A fork truck's tilting mast hangs between two upright supports on the chassis; design the support. The same part serves left and right. Datum: load axle for x (rearward), floor for z, in mm.

- It welds to a deck at z = 215, with its inner face 405 from the truck's middle.
- A cross plate, x = 193 to 213 and z = 215 to 300, joins the two supports.
- Pivot pin: 35 diameter at x = 75, z = 600. Its flange, 70 across, screws to the outer face with three M6 on a 54 circle, one at the top.
- Worst load per pin: 12.5 kN forward and 10 kN down, from the mast's bush, whose middle is 19.5 inside the support's inner face.
- A tilt sensor stands on top, its axis 21 above its foot, looking at a flag centred on z = 686. Its M5 screws are at x = 113 and 127.
- Both pin seats must be in line.
- Quantity: 400 a year.

The pin pushes forward 385 mm above the deck, so this is a short cantilever loaded mainly in its own plane. A flat plate on edge suits that: 20 mm S355, laser-cut and tapped.

At the deck it is 185 mm deep, from x = 28 to 213, flush with the back of the cross plate. Bending in that plane gives (12,500 × 385 + 10,000 × 45) / 114,000 = 46 MPa there. Higher up the moment falls, so the back edge leans forward to x = 168 at the top, with a wide radius where it leaves the vertical.

The pin is overhung: its load acts 19.5 + 10 = 29.5 mm from the plate's middle. The 10 kN therefore also bends the plate sideways, by 10,000 × 29.5 / 12,300 = 24 MPa. With the 46 that makes 70 MPa, a fifth of the yield of S355 at this thickness, 345 MPa.

The top edge is at z = 665, because the sensor's axis is 21 mm above its foot and must meet the flag at 686. Both copies have the M5 threads, which keeps one part for both sides.

Twenty millimetres also gives the pin 16,000 / (35 × 20) = 23 MPa of mean bearing pressure and the M6 screws enough thread. The overhang raises the pressure at the seat's inner edge to 23 × (1 + 6 × 29.5 / 20), about 225 MPa, if the flange takes no share; that is still below yield. The pin seats are bored in line after welding, since weld distortion would spoil holes finished beforehand. A seat cut at 35 would leave nothing to bore, so the laser cuts it at 31, which leaves 2 mm a side. The three M6 holes wait too, and the plate is cut without them: they are drilled and tapped on their 54 circle to suit the bored seat, as 6.6 mm holes in the pin's flange would forgive only 0.3 mm.

The part in CadQuery (millimetres):

```python
"""Mast cheek, drawn flat: x runs rearward from the load axle, y is the height above the floor, z the plate's thickness."""

from math import radians, tan
import cadquery as cq

PITCH = {3: 0.5, 4: 0.7, 5: 0.8, 6: 1, 8: 1.25, 10: 1.5, 12: 1.75, 16: 2}  # ISO 261, coarse
EDGE_BREAK = 0.25  # chamfer on the plate's cut edges
DECK_Z = 205
DECK_T = 10
DECK_TOP = DECK_Z + DECK_T
DECK_X = 193
PIVOT_X, PIVOT_Z, PIVOT_CUT_D = 75, 600, 31  # bored to 35 in line after welding; only then are the pin's three M6 holes drilled and tapped
MAST_CHEEK_T, MAST_CHEEK_X, MAST_CHEEK_TOP = 20, 28, 665
CHEEK_TIE_T = 20
TILT_SENSOR_X = 95
TILT_SENSOR_FEET = [(18, 0), (32, 0)]


def tapped(size, depth, place):
    """Cutter for a blind tapped hole going down -y from place: the core runs three pitches further and ends in the drill's point."""
    pitch = PITCH[size]
    r = size / 2
    core_r = round(size - pitch + 0.001, 1) / 2
    core_depth = depth + 3 * pitch
    point_h = core_r / tan(radians(59))
    return (
        cq.Workplane("XY", origin=place)
        .polyline([(0, 0), (r, 0), (r, -depth), (core_r, -depth), (core_r, -core_depth), (0, -core_depth - point_h)])
        .close()
        .revolve(360, (0, 0, 0), (0, 1, 0))
    )


def make_mast_cheek(edge=EDGE_BREAK):
    back = DECK_X + CHEEK_TIE_T
    corners = [
        (MAST_CHEEK_X, DECK_TOP),
        (back, DECK_TOP),
        (back, 420),
        (back - 45, MAST_CHEEK_TOP),
        (MAST_CHEEK_X, MAST_CHEEK_TOP),
    ]
    cheek = cq.Workplane("XY").polyline(corners).close().extrude(MAST_CHEEK_T)
    for (x, y), r in zip(corners[2:], (300, 45, 35)):
        cheek = cheek.edges(cq.selectors.NearestToPointSelector((x, y, MAST_CHEEK_T / 2))).fillet(r)

    # both outlines and the two square corners at the deck
    if edge:
        cheek = cheek.edges("<Z or >Z or <Y").chamfer(edge)

    pivot = cq.Workplane("XY").center(PIVOT_X, PIVOT_Z).circle(PIVOT_CUT_D / 2).extrude(MAST_CHEEK_T)
    cheek = cheek.cut(pivot)
    for x, _ in TILT_SENSOR_FEET:
        cheek = cheek.cut(tapped(5, 10, (TILT_SENSOR_X + x, MAST_CHEEK_TOP, MAST_CHEEK_T / 2)))
    return cheek


result = make_mast_cheek()
```
